This seal closes the wiring hatch on the side of a robot's cast turret.

Outlines are bands laid round circles (x, y, radius) in mm, from the centre of the cover's lower left corner circle.

- Cover, 4 mm aluminium: (0, 0, 14), (158, 0, 14), (146, 79, 26), (78, 79, 26), (12, 41, 26).
- Opening in the casting: (12, 4, 14), (144, 4, 14), (144, 79, 14), (78, 79, 14), (12, 41, 14).
- M5 screws at (−8, 5), (166, 5), (160, 93), (74, 99) and (−6, 50).
- The screws are run down to a gap of 1.3 mm and locked there.
- Water jets and dust outside, cables inside.
- Make 300 a year.

Along the bottom edge the screws stand 174 mm apart. A 4 mm aluminium cover would bow between them if it had to squeeze solid rubber, and the seal would leak in the middle. Soft closed-cell foam needs little force, and its closed cells don't soak up water. A 2 mm sheet closed to 1.3 mm is squeezed by 35%, enough to follow a slightly bowed cover.

The outline runs 0.5 mm inside the cover's edge, and the window follows the casting's opening. Five 5.5 mm holes locate it on the screws.

The land is 11 mm or more at the sides and top but only 3.5 mm along the bottom, where the opening comes close to the cover's edge. The screw holes cut into the wide land too: only 3.25 mm is left between the lower left hole and the opening, and water can creep into a hole under the screw's head. The bottom edge and the screws are the places to watch in the jet test. The shape is cut from strip with a steel-rule die.

CAD program (FreeCAD, mm):

```python
"""Hatch gasket, drawn as cut, so it overlaps the casting and the cover by 0.35 each.
X and Y are measured from the axis of the robot's shoulder: the brief's datum is at (30, -171). Z points out of the casting, whose face is at 86."""

import math
import FreeCAD as App
import Part
from FreeCAD import Vector


def polar(r, angle):
    return r * math.cos(math.radians(angle)), r * math.sin(math.radians(angle))


SPONGE, SPONGE_GAP = 2, 1.3  # thickness as cut, and as squeezed, under sheet covers whose screws stand far apart: soft closed-cell NBR foam, ASTM D1056 2B1
M5_CLEAR = 5.5
TURRET_ROOM = [(42, -167, 14), (174, -167, 14), (174, -92, 14), (108, -92, 14), (42, -130, 14)]
HATCH_OUTLINE = [(30, -171, 14), (188, -171, 14), (176, -92, 26), (108, -92, 26), (42, -130, 26)]
HATCH_FACE = 86
HATCH_SCREWS = [(22, -166), (196, -166), (190, -78), (104, -72), (24, -121)]


def band(circles, grow=0.0):
    """The face inside a band laid anticlockwise round circles (u, v, radius)."""
    rings = [(Vector(u, v, 0), r + grow) for u, v, r in circles]
    pairs = list(zip(rings, rings[1:] + rings[:1]))
    ways = [math.degrees(math.atan2(b.y - a.y, b.x - a.x) - math.acos((r - s) / (b - a).Length)) for (a, r), (b, s) in pairs]
    edges = []
    for k, ((a, r), (b, s)) in enumerate(pairs):
        sweep_angle = (ways[k] - ways[k - 1]) % 360
        arc = [a + Vector(*polar(r, ways[k - 1] + sweep_angle * t)) for t in (0, 0.5, 1)]
        edges.append(Part.Arc(*arc).toShape())
        edges.append(Part.LineSegment(arc[-1], b + Vector(*polar(s, ways[k]))).toShape())
    return Part.Face(Part.Wire(edges))


def pad(face, start, end):
    """Extrudes a face from one station to another."""
    return face.translated(Vector(0, 0, start)).extrude(Vector(0, 0, end - start))


start = HATCH_FACE - (SPONGE - SPONGE_GAP) / 2
part = pad(band(HATCH_OUTLINE, -0.5), start, start + SPONGE)
part = part.cut(pad(band(TURRET_ROOM), start, start + SPONGE))
for x, y in HATCH_SCREWS:
    part = part.cut(Part.makeCylinder(M5_CLEAR / 2, SPONGE, Vector(x, y, start)))

result = part
Part.show(result)
```
